A chiller's compressor draws cold R134a vapour, at up to 10.3 bar, from an accumulator that is fixed to the base, while the compressor itself rocks by about a millimetre in any direction on rubber mounts. The accumulator's socket (9.63 mm bore, 12 mm deep) faces up and its mouth is the datum; the compressor's socket (9.68 mm bore, 12 mm deep) also faces up, 165 mm to the right, 207.5 mm to the rear and 8.3 mm higher. Between them the compressor's shell rises to 23 mm above the datum and a deck closes the space at 106 mm. The line carries 6 mm of insulation, its joints are torch brazed, and 1,500 are wanted a year.

Here the line itself has to be the spring between a fixed accumulator and a rocking compressor. It rises from the accumulator, runs 165 mm to the right, then 207.5 mm to the rear, and drops into the compressor. When the compressor moves sideways, the rearward run bends; when it moves fore and aft, the crosswise run does. A straight diagonal would be shorter, but along its own length only the short upright ends could give. I estimate 40 MPa for each millimetre of movement, still to be tested.

The tube is copper, 9.53 mm with a 0.7 mm wall, CNC bent. It enters both sockets by 12 mm with less than 0.1 mm of gap all round, which suits brazing.

The level runs lie 73 mm above the datum. With insulation that leaves 39 mm over the compressor's shell and 22 mm under the deck.

The three bends have a 24 mm radius, 2.5 tube diameters. At their thinned outside, 10.3 bar adds about 7 MPa.

The model, in CadQuery:

```python
"""Suction line, placed as in the chiller: x to the right, y to the rear, z up.

The datum, the mouth of the accumulator's socket, lies at (-85, 152.5, 181.7).
"""

import cadquery as cq

FOOT = 16
T, CHASSIS_T = 1.2, 1.5
BASE_Z = FOOT + T
FLOOR = BASE_Z + CHASSIS_T
PIPE_R = 24
SUCTION_D, LINE_WALL, LAP = 9.53, 0.7, 12
SLEEVE_T = 6
SUCTION = (80, 360, 190)
ACCUMULATOR = cq.Vector(-81, 164, FLOOR + SLEEVE_T)
ACCUMULATOR_H = 145
ACCUMULATOR_PORTS = [(-4, 11.5), (-4, -11.5), (12, 0)]  # in, out, injection


def tube(path, d, wall):
    start = path.startPoint().toTuple()
    return cq.Workplane("XY", origin=start).circle(d / 2).circle(d / 2 - wall).sweep(path)


def bent(corners, radius):
    return cq.Wire.makePolygon([cq.Vector(*p) for p in corners]).fillet(radius)


def hoop(a, b, top, *between):
    """Up from a, across at the height top, and down to b."""
    return [a, *[(*p[:2], top) for p in (a, *between, b)], b]


VAPOUR_OUT = (ACCUMULATOR + cq.Vector(*ACCUMULATOR_PORTS[1], ACCUMULATOR_H)).toTuple()
SUCTION_LOOP = (255, (SUCTION[0], VAPOUR_OUT[1]))
SUCTION_END = (SUCTION[0], SUCTION[1], SUCTION[2] - LAP)

result = tube(bent(hoop(VAPOUR_OUT, SUCTION_END, *SUCTION_LOOP), PIPE_R), SUCTION_D, LINE_WALL)
```
